- Drives a single-acting cylinder of 16 mm bore and 5 mm stroke, normally at 6 bar, 2.5 bar at least and 8 bar at most.
- Datum: the flat closed end of the bore, where the piston rests when vented. Air enters there through a central 4.2 mm hole.
- The bore is straight and polished for 7.8 mm from that end, then widens.
- Seal: O-ring 13 x 1.5.
- Rod: steel, with a ground spigot 6.015 mm across and 4.2 mm long. Its shoulder is 16.92 mm across and lies 9.1 mm from the datum at rest. The rod runs in its own guides, and a spring always pushes it toward the piston.
- To be carried: a ring magnet 15 x 10 x 3 mm, its middle 5 to 5.5 mm from the datum, and below it a spacer ring 15 x 10.2 x 2.28 mm.
- Springs and seal resist the first movement with 22 N.
- 1,000 a year.

The first movement decides the crown. If it lay flat on the bore's end, air would act at first only on the 4.2 mm hole: 13.9 mm² x 0.6 MPa = 8 N, too little against 22 N. So the crown is sunk by 0.3 mm over 11.5 mm, which gives 62 N at once, and still 26 N at the lowest pressure of 2.5 bar.

The head is 15.8 mm across, so only the seal touches the bore. It is 3.6 mm thick with the groove in its middle. At full stroke the whole groove is still inside the straight bore, if only by 0.05 mm.

A 9.8 mm hub carries magnet and spacer. It is 5.5 mm long for a stack of 5.28 mm, so the brittle magnet is never clamped. The spigot's seat is blind, which leaves no leak path, and is reamed for a press fit. Air and spring both push the joint together, so it needs no thread.

All of this is turned from 6061-T6 bar, hub and seat in one chucking, and anodised.

The part in FreeCAD (millimetres):

```python
"""Piston. Its crown is at z = 0."""

import FreeCAD as App
import Part
from FreeCAD import Vector

LEAD_IN = 0.3
BORE_D = 16
PISTON_D, PISTON_HEAD, CROWN_D, CROWN_DEPTH = 15.8, 3.6, 11.5, 0.3      # the rod carries it clear of the bore
SEAL_GROOVE_D = 13.35
SEAL_GROOVE_W = 1.9
HUB_D, HUB_L = 9.8, 5.5             # longer than magnet and spacer ring, which cling to the rod's shoulder and are never clamped
PISTON_REAM, PISTON_DRILL, PISTON_DRILL_D = 5, 5.6, 5.8
PISTON_L = PISTON_HEAD + HUB_L
SPIGOT_D = 6

head = Part.makeCylinder(PISTON_D / 2, PISTON_HEAD, Vector(0, 0, -PISTON_HEAD))
head = head.makeChamfer(LEAD_IN, [e for e in head.Edges if isinstance(e.Curve, Part.Circle)])

end = Vector(0, 0, -PISTON_L)
hub = Part.makeCylinder(HUB_D / 2, PISTON_L, end)
hub = hub.makeChamfer(LEAD_IN, [e for e in hub.Edges if e.BoundBox.ZMax < -PISTON_L + 0.01])
piston = head.fuse(hub).removeSplitter()

groove_base = Vector(0, 0, -PISTON_HEAD / 2 - SEAL_GROOVE_W / 2)
groove = Part.makeCylinder(BORE_D / 2, SEAL_GROOVE_W, groove_base).cut(
    Part.makeCylinder(SEAL_GROOVE_D / 2, SEAL_GROOVE_W, groove_base))
piston = piston.cut(groove)

# The sunk crown stays open to the air when the rim rests on the bore's end
piston = piston.cut(Part.makeCylinder(CROWN_D / 2, CROWN_DEPTH, Vector(0, 0, -CROWN_DEPTH)))

# Blind seat for the rod's spigot
piston = piston.cut(Part.makeCylinder(SPIGOT_D / 2, PISTON_REAM, end))
piston = piston.cut(Part.makeCone(SPIGOT_D / 2 + LEAD_IN, SPIGOT_D / 2, LEAD_IN, end))
piston = piston.cut(Part.makeCylinder(PISTON_DRILL_D / 2, PISTON_DRILL, end))

result = piston.removeSplitter()
Part.show(result)
```
